- Deck between the motor and the electronics of a robot joint. Datum: joint axis; angles count from the side where the wires enter.
- Lies on six posts with M3 threads at radius 65 mm (30°, 90° and so on), in a recess of Ø141.4 mm. Hexagon standoffs clamp it.
- Holds a flanged ball bearing on the axis, Ø18 × 4 mm with a flange 0.8 mm thick. This steadies a turning tube whose place is fixed elsewhere, so the deck must follow the tube.
- Holds two 2 mm dowels at radius 65 mm, ±70°, that locate a circuit board.
- Holds a solenoid with an M8 × 0.75 nose at radius 53.5 mm, 120°.
- An encoder head, 8 × 12 mm, reaches through at 180°, 19 mm out.
- Motor leads pass the edge at 240°. Bus wires with plugs already on pass at 0°, in a grommet for a 7.5 mm hole, 65.5 mm out.
- Forces are slight. 6,000 a year.

Everything here is a hole in one plane, so I cut the plate by laser from 3 mm 5052 sheet. That thickness nearly matches the 3.2 mm of bearing under its flange and gives the solenoid's nose four turns of thread.

The plate has to centre itself on the tube. It is 141 mm across, 0.2 mm clear all round in its recess, and its post holes are 3.4 mm for M3 studs. The bearing finds the tube first, and then the standoffs clamp.

A laser edge is too rough for fits. The bearing seat is reamed to 17.99 mm and the dowel holes to 1.98 mm, and the solenoid's hole is tapped.

For the plugged wires, a 5.5 mm slot runs from the grommet's hole out to the edge, so they drop in sideways. The motor leads get a round notch of 7 mm radius, and the encoder head a window of 10 × 14 mm.

The part in CadQuery (millimetres):

```python
"""Large mounting plate."""

from math import cos, radians, sin
import cadquery as cq

CLEAR = {2.5: 2.9, 3: 3.4, 4: 4.5, 5: 5.5, 6: 6.6, 8: 8.5}
PRESS = 0.005
PIN_PRESS = 0.02
TUBE_D = 12
TUBE_BEARING = ("F6701", TUBE_D, 18, 4)
SOLENOID_NOSE = 8
READER = (8, 12)
MOTOR_READER_AT = (-19, 0)
PLATE_T = 3
WIRE_SLOT = 5.5
BOARD_PIN = 2
BOARD_PIN_ANGLE = 70
LEAD_NOTCH, PORT_GROMMET_SEAT = 7, 7.5  # for the motor's leads and the bus wires


def polar(r, angle):
    return (r * cos(radians(angle)), r * sin(radians(angle)))


r = 75  # the barrel's radius
post_r = 65
post_angles = (30, 90, 150, 210, 270, 330)
brake = (53.5, 120)  # the pin's radius and angle

deck_r = r - 4.5
deck_flat = r - 14  # the board stops short of the cable window
bus_at = (deck_flat + 4.5, 0)
lead_angle = 360 - brake[1]  # where the motor's leads pass plate and board
posts = [polar(post_r, a) for a in post_angles]
board_pins = [polar(post_r, side * BOARD_PIN_ANGLE) for side in (1, -1)]
pin_at = polar(*brake)


def deck_outline():
    """Of the mounting plate and the board: a notch for the motor's leads, holes for the standoffs."""
    return (
        cq.Sketch()
        .circle(deck_r)
        .push([polar(deck_r, lead_angle)])
        .circle(LEAD_NOTCH, mode="s")
        .reset()
        .push(posts)
        .circle(CLEAR[3] / 2, mode="s")
        .reset()
    )


reader_window = (
    cq.Workplane("XY")
    .center(*MOTOR_READER_AT)
    .rect(READER[0] + 2, READER[1] + 2)
    .extrude(PLATE_T)
    .edges("|Z")
    .fillet(1.5)
)

# the plugs come in through the port's window, over the plate, and the wires drop in here
wire_slot = (
    cq.Workplane("XY")
    .center(*bus_at)
    .box(r, WIRE_SLOT, PLATE_T, centered=(False, True, False))
)

plate = (
    cq.Workplane("XY")
    .placeSketch(deck_outline())
    .extrude(PLATE_T)
    .pushPoints([(0, 0)])
    .circle(TUBE_BEARING[2] / 2 - PRESS)
    .cutBlind(PLATE_T)
    .pushPoints(board_pins)
    .circle((BOARD_PIN - PIN_PRESS) / 2)
    .cutBlind(PLATE_T)
    .pushPoints([pin_at])
    .circle(SOLENOID_NOSE / 2)
    .cutBlind(PLATE_T)
    .pushPoints([bus_at])
    .circle(PORT_GROMMET_SEAT / 2)
    .cutBlind(PLATE_T)
    .cut(reader_window)
    .cut(wire_slot)
)

result = plate
```
